Design the top closure for a small upright vessel that catches water in the hydrogen line of a test station, 80 a year. The vessel is a 316L pipe 88.9 mm outside with a 3 mm wall, at 40 bar, and is never opened again. Seen from above, three G1/4 female ports are spread evenly round the axis, the first 30° from the x axis; each takes a fitting 19 mm across flats with 12 mm of thread, and any of them may instead take a level switch whose 8 mm rod hangs 150 mm down into the vessel without touching the wall.

Three fittings side by side settle this head. With the ports 24 from the axis their centres are 41.6 apart. A 19 mm hexagon is 22 over its corners, which leaves nearly 20 between two of them for a spanner. The switch's rod then hangs 13 clear of the pipe's wall.

Each port is threaded 14 deep and goes on as a 10.1 bore, so the 8 mm rod passes through any of the three while solid metal stays under the thread.

The disc is turned from 316L bar, 20 thick, then drilled and tapped. At 40 bar the bending is 1.24 x 4 x (41.45/20)² = 21 MPa, and about twice that beside a port. A spigot 82.3 across and 3 long enters the 82.9 bore and centres the disc for welding. Passivating finishes it.

The model, in OpenSCAD:

```openscad
// Small top head.

$fn = 192;

G14 = 13.16;  // ISO 228 G1/4
STUD = 12;  // length of the male thread
TAP_DRILL = 11.8;
PORT_CORE_DEPTH = 16.5;
GAS = 10;
SMALL = [88.9, 3];  // shell pipe: diameter, wall
HEAD_T = 20;
SPIGOT = 3;
HEAD_CHAMFER = 2;
SPIGOT_PLAY = 0.6;
PASSAGE = GAS + 0.1;

// radius and angles of the G1/4 ports
radius = 24;
angles = [30, 150, 270];

eps = 0.01;

module disc(d, wall) {
    spigot_d = d - 2 * wall - SPIGOT_PLAY;
    rotate_extrude()
        polygon([
            [0, -SPIGOT],
            [spigot_d / 2, -SPIGOT],
            [spigot_d / 2, 0],
            [d / 2, 0],
            [d / 2, HEAD_T - HEAD_CHAMFER],
            [d / 2 - HEAD_CHAMFER, HEAD_T],
            [0, HEAD_T]
        ]);
}

// Hole going down from z = 0
module drill(d, depth) {
    translate([0, 0, -depth])
        cylinder(d = d, h = depth + eps);
}

// ISO 228 port, entered from above, and the passage behind it
module tap_port() {
    drill(G14, STUD + 2);
    drill(PASSAGE, HEAD_T + SPIGOT + eps);
    drill(TAP_DRILL, PORT_CORE_DEPTH);
}

difference() {
    disc(SMALL[0], SMALL[1]);
    for (angle = angles)
        rotate([0, 0, angle])
            translate([radius, 0, HEAD_T])
                tap_port();
}
```
